The housing of a catheter drive has three layers: a deck on top, a belly below, and this part round the middle, which staff see and knock against. Distances run forward from its rear end, heights up from the belly's seam.

- The seams with belly and deck lie at 0 and 58 mm; there the outlines are 108 and 112 mm wide with a rounded nose, 362 and 371 mm forward.
- The drive's base plate, 92 mm wide, has its top at 43 mm. Long M3 screws come down from the deck into it, at 64 and 290 mm, 32 mm either side.
- A separate tail, carried by the base plate, closes the housing at 0 mm, so this part's rear end is open.
- The belly hangs on four M3 screws from below: at 20 mm, 44 mm either side, and at 346 mm, 14 mm either side.
- A stick-on bumper, 36 x 24 mm, sits on the nose at 17 to 41 mm; a 15 x 28 mm membrane key on one flank must not be pressed by elbows. Both have leads.
- Cables inside need 52 mm either side of the centreline.
- Wiped with disinfectant; 80 a year.

A rounded shell 378 mm long with ledges inside would need a large mould with slides. At 80 a year I print it in PA12, then fill and paint it so that it wipes clean.

The wall is 3.5 mm and bulges to 120 mm across, which leaves the cables their room. Behind the key and the long, shallow panel in each flank it is 2.5 mm, and its inner face still lies 54.5 mm from the centreline. Four tabs, 3.5 mm thick, lie on the base plate under the deck's screws, so the same screws clamp deck and band and no fastener shows on the flanks.

The belly's screws go into threaded inserts in blocks 8 mm high. The front two sit far from any side wall, so they share a shelf that runs into the nose.

The nose is curved and the bumper flat, so a flat pad is built into it. The key lies in a pocket 3 mm below the widest part of the flank, where an elbow meets the shell first. Holes of 4 mm take both leads inside.

The model, in CadQuery:

```python
"""Band. x = 0 is its rear end, and forward is -x; z = 0 is the catheter's axis, 108 above the belly's seam."""

from math import sqrt
import cadquery as cq

PRINT_HOLE = {3: 3.8, 4: 5}
BED_Z = (-73, -65)
COVER_WALL = 2.5
BAND_WALL = 3.5
BAND_ROWS = [(-108, 54, -362, 0, 44), (-97, 59, -374, 0, 48), (-79, 60, -378, 0, 49), (-61, 59, -376, 0, 48), (-50, 56, -371, 0, 46)]  # z, half width, nose, rear, corner
BAND_LOW, BAND_NOSE = BAND_ROWS[0][0], BAND_ROWS[2][2]
PANEL_X, PANEL_Z, PANEL_Y, RELEASE_X = (-252, -46), (-95, -66), 57, (-36, -20)
BUMPER_HALF = 18
BUMPER_Z = (-91, -67)
DECK_SCREWS = [(x, y) for x in (-290, -64) for y in (-32, 32)]
BELLY_SCREWS = [(-346, -14), (-346, 14), (-20, -44), (-20, 44)]
TAB_HALF, TAB_T = 7.5, 3.5


def box(xs, ys, zs):
    """A block between two limits along each axis."""
    (x0, x1), (y0, y1), (z0, z1) = sorted(xs), sorted(ys), sorted(zs)
    return cq.Workplane("XY").box(x1 - x0, y1 - y0, z1 - z0, centered=False).translate((x0, y0, z0))


def hull(rows):
    """A body through plan views with a rounded nose."""
    wires = []
    for z, half, nose, rear, r in rows:
        k = r * (1 - sqrt(0.5))
        wires.append(
            cq.Workplane("XY", origin=(0, 0, z))
            .moveTo(rear, -half)
            .lineTo(rear, half)
            .lineTo(nose + r, half)
            .threePointArc((nose + k, half - k), (nose, half - r))
            .lineTo(nose, r - half)
            .threePointArc((nose + k, k - half), (nose + r, -half))
            .close()
            .val()
        )
    return cq.Workplane(obj=cq.Solid.makeLoft(wires))


def inside(rows, wall, shifts):
    """The rows of the room in a hull, each moved up by its shift; it runs out at the rear."""
    return [(z + shift, half - wall, nose + wall, rear + 1, r - wall) for (z, half, nose, rear, r), shift in zip(rows, shifts)]


skin = hull(BAND_ROWS)

# for the belly's front screws; it runs into the wall of the nose
shelf = box((BAND_NOSE, -339), (-38, 38), (BAND_LOW, BAND_LOW + 8)).intersect(skin.translate((1, 0, 0)))

part = skin.cut(hull(inside(BAND_ROWS, BAND_WALL, (-0.5, 0, 0, 0, 0.5))))
for x, y in DECK_SCREWS:
    edge = 58 if y > 0 else -58
    part = part.union(box((x - TAB_HALF, x + TAB_HALF), (y * 0.8, edge), (BED_Z[1], BED_Z[1] + TAB_T)))
part = part.union(shelf)
for x, y in BELLY_SCREWS[2:]:
    part = part.union(box((x - 6, x + 6), (y * 0.87, y * 1.21), (BAND_LOW, BAND_LOW + 8)))
part = part.cut(
    cq.Workplane("XY", origin=(0, 0, BED_Z[1])).pushPoints(DECK_SCREWS).circle(PRINT_HOLE[3] / 2).extrude(TAB_T)
)
part = part.cut(
    cq.Workplane("XY", origin=(0, 0, BAND_LOW)).pushPoints(BELLY_SCREWS).circle(4 / 2).extrude(8)
)

for side in (-1, 1):
    panel = box(
        (PANEL_X[0] - 3, RELEASE_X[1] + 3),
        (side * (PANEL_Y - COVER_WALL), side * PANEL_Y),
        (PANEL_Z[0] - 3, PANEL_Z[1] + 3),
    )
    part = part.union(panel.edges("|Y").fillet(6))
    part = part.cut(box(PANEL_X, (side * PANEL_Y, side * (PANEL_Y + 4)), PANEL_Z).edges("|Y").fillet(6))

# the key lies sunk in it, safe from elbows and drapes
part = part.cut(box(RELEASE_X, (-PANEL_Y - 4, -PANEL_Y), PANEL_Z).edges("|Y").fillet(3))
# the key's lead
part = part.cut(
    cq.Workplane("XZ", origin=(sum(RELEASE_X) / 2, -50, sum(PANEL_Z) / 2)).circle(4 / 2).extrude(PANEL_Y - 50)
)

part = part.union(
    box((BAND_NOSE, BAND_NOSE + 5.5), (-BUMPER_HALF, BUMPER_HALF), BUMPER_Z).edges("|X").fillet(4)
)
# the bumper's lead
part = part.cut(
    cq.Workplane("YZ", origin=(BAND_NOSE - 1, 0, sum(BUMPER_Z) / 2)).circle(4 / 2).extrude(11)
)

result = part
```
